Closing the neck of a ball valve, this piece keeps a 7 mm stem in and houses its seals against coolant at 15 bar. From the ball's centre, the neck has a ledge at 6.6 mm, a 13.3 mm bore above it and an M14 x 0.75 thread from 7.75 to 10.8 mm. A static gasket, 12.6 x 10.6 x 1 mm, needs 0.2 mm of squeeze. The stem's 9.4 mm collar ends at 7.8 mm under a 0.7 mm thrust washer; packing, 9.08 x 6.92 x 1.8 mm, belongs at 9.5 mm, with a 1.9 mm high gland on it that carries the handle's floor at 13.2 mm. The stem nut loads washer and packing with 230 N. Stop lugs outside the neck leave an 18.4 mm circle for the tightening tool; the yearly need is 3,000.

The bonnet must stop at an exact height, so its 10.6 mm nose lands on the ledge and leaves the gasket 0.8 mm under a shoulder. Both faces are turned in one chucking with the thread.

A 9.6 mm recess from below takes collar and thrust washer, and a 9 mm bore from above takes the packing. Between them is a web 1 mm thick with a 7.1 mm hole. The nut's 230 N presses on both sides of that web at nearly the same radius, so it is squeezed rather than bent. The packing is 0.08 mm larger than its bore and seals from the start.

A 12 mm hexagon stands 2 mm above the neck, inside the 18.4 mm circle. The top is at 12.8 mm, which leaves the handle 0.4 mm to come down as the packing wears. I use 316, as the coolant reaches the recess.

CAD program (CadQuery, mm):

```python
"""Bonnet."""

from math import cos, radians, tan
import cadquery as cq

BEVEL = 0.4  # chamfer where a thread ends
NECK_TOP = 10.8
BONNET_D = 14
BONNET_CORE = 13.3
LEDGE_Z = 6.6
NECK_THREAD_Z = 7.75
PLAY = 0.1  # on the diameter of what slips into a bore
EDGE = 0.3  # lead-in chamfers
STEM_D = 7
COLLAR_TOP = 7.8
RECESS_D, THRUST_T = 9.6, 0.7  # in the bonnet's nose, for the collar and the thrust washer
NOSE_D, GASKET_H = 10.6, 0.8  # the nose carries the gasket and lets it be squeezed by a fifth, to this height
PACKING_D = 9
PACKING_Z = 9.5
BONNET_AF, BONNET_TOP = 12, 12.8
BONNET_THREAD_Z = NECK_THREAD_Z + PLAY
RECESS_H = COLLAR_TOP + THRUST_T - LEDGE_Z


def slope(angle):
    return tan(radians(angle))


def section(points):
    """Half section of a round feature, from (diameter, length) points."""
    return cq.Workplane("XZ").polyline([(d / 2, z) for d, z in points]).close()


def corner_chamfer(af, z, way):
    """Outline of the 30 degree chamfer on a hexagon's end."""
    land, corners = af - PLAY, af / cos(radians(30)) + 1
    return [(land, z), (corners, z + way * (corners - land) / 2 * slope(30))]


def hexagon(af, start, end):
    bar = cq.Workplane("XY", origin=(0, 0, start)).polygon(6, af / cos(radians(30))).extrude(end - start)
    outline = corner_chamfer(af, start, 1) + corner_chamfer(af, end, -1)[::-1]
    return bar.intersect(section([(0, start), *outline, (0, end)]).revolve(360, (0, 0, 0), (0, 1, 0)))


BONNET_OUTLINE = [(NOSE_D, LEDGE_Z), (NOSE_D, LEDGE_Z + GASKET_H), (BONNET_CORE - 2 * PLAY, LEDGE_Z + GASKET_H),
                  (BONNET_CORE - 2 * PLAY, BONNET_THREAD_Z), (BONNET_D, BONNET_THREAD_Z + BEVEL), (BONNET_D, NECK_TOP)]

# Keeps the stem in, which is too long to pass a port; its nose is tightened to 6 N m on the ledge
# The thread, on the dry side of the gasket, takes thread locker, which isn't drawn
bonnet = (
    section([(0, LEDGE_Z)] + BONNET_OUTLINE + [(0, NECK_TOP)])
    .revolve(360, (0, 0, 0), (0, 1, 0))
    .union(hexagon(BONNET_AF, PACKING_Z, BONNET_TOP))
    .cut(cq.Workplane("XY", origin=(0, 0, LEDGE_Z)).circle(RECESS_D / 2).extrude(RECESS_H))
    .faces(">Z").workplane(origin=(0, 0, 0))
    .cboreHole(STEM_D + PLAY, PACKING_D, BONNET_TOP - PACKING_Z)
    .faces(">Z").edges(cq.selectors.RadiusNthSelector(0)).chamfer(EDGE)
)

result = bonnet
```
